Please design the core of the middle strip of a three-strip headboard. Take the strip's centre as datum. M8 bolts come from behind at x = -750, 0 and +750 mm on the centre line: the outer two from the posts, the middle one from a strip that ties the three boards. They reach 9 to 11 mm past the core's back face.

The strips above and below have wavy edges averaging 89 mm from the centre line. Both waves go up 27 mm on the left half and down 27 mm on the right, in equal arcs of 784 mm chord. We want a 3 mm seam after 0.5 mm of cloth goes round the core. Covered length is 1,568 mm. Core, padding and cloth have 17 mm of depth before they meet the mattress. Someone may lean on the middle with 250 N. Indoors; 20,000 a year.

Seam and cloth fix the outline: 1,567 mm long, with edges averaging 85.5 mm either side of the centre line and following the neighbours' waves.

I choose 12 mm plywood. It takes an 11 mm long tee nut and leaves 5 mm for padding and cloth. If the board spanned the 1,500 mm between posts alone, 250 N would give 250 x 1,500 / 4 = 94 Nm, or about 25 MPa at the middle hole. The tie takes part of that.

Each bolt gets a 10 mm hole for a tee nut driven from the front, so pulling on the bolt seats the nut harder. A recess 23 mm wide and 1.5 mm deep sets its flange flush under the padding. A router cuts the outline, holes and recesses from sheet in one set-up.

CAD program (FreeCAD, mm):

```python
"""Middle board."""

import FreeCAD as App
import Part
from FreeCAD import Vector

CLOTH = 0.5
HEAD_W = 1568
HEAD_H = 520
SEAM_PITCH, SEAM_GAP, WAVE = 175, 3, 27
THIN_PLY = 12
TEE_HOLE = 10
TEE_SEAT = 23
TEE_T = 1.5
POST_X = 750
MIDDLE_HOLES = [(x, 0) for x in (-POST_X, 0, POST_X)]


def wave_board(low, high, inset, ply):
    """A headboard board between two heights; each wave is two equal arcs."""
    x, low, high = HEAD_W / 2, low + inset, high - inset
    edges = [
        Part.Arc(Vector(-x, low, 0), Vector(-x / 2, low + WAVE, 0), Vector(0, low, 0)).toShape(),
        Part.Arc(Vector(0, low, 0), Vector(x / 2, low - WAVE, 0), Vector(x, low, 0)).toShape(),
        Part.LineSegment(Vector(x, low, 0), Vector(x, high, 0)).toShape(),
        Part.Arc(Vector(x, high, 0), Vector(x / 2, high - WAVE, 0), Vector(0, high, 0)).toShape(),
        Part.Arc(Vector(0, high, 0), Vector(-x / 2, high + WAVE, 0), Vector(-x, high, 0)).toShape(),
        Part.LineSegment(Vector(-x, high, 0), Vector(-x, low, 0)).toShape(),
    ]
    board = Part.Face(Part.Wire(edges)).extrude(Vector(0, 0, ply))
    width = HEAD_W - 2 * inset
    return board.common(
        Part.makeBox(width, HEAD_H, ply, Vector(-width / 2, -HEAD_H / 2, 0))
    )


result = wave_board(
    (SEAM_GAP - SEAM_PITCH) / 2, (SEAM_PITCH - SEAM_GAP) / 2, CLOTH, THIN_PLY
)
for x, y in MIDDLE_HOLES:
    hole = Part.makeCylinder(TEE_HOLE / 2, THIN_PLY + 2, Vector(x, y, -1))
    seat = Part.makeCylinder(TEE_SEAT / 2, TEE_T + 1, Vector(x, y, THIN_PLY - TEE_T))
    result = result.cut(hole).cut(seat)

Part.show(result)
```
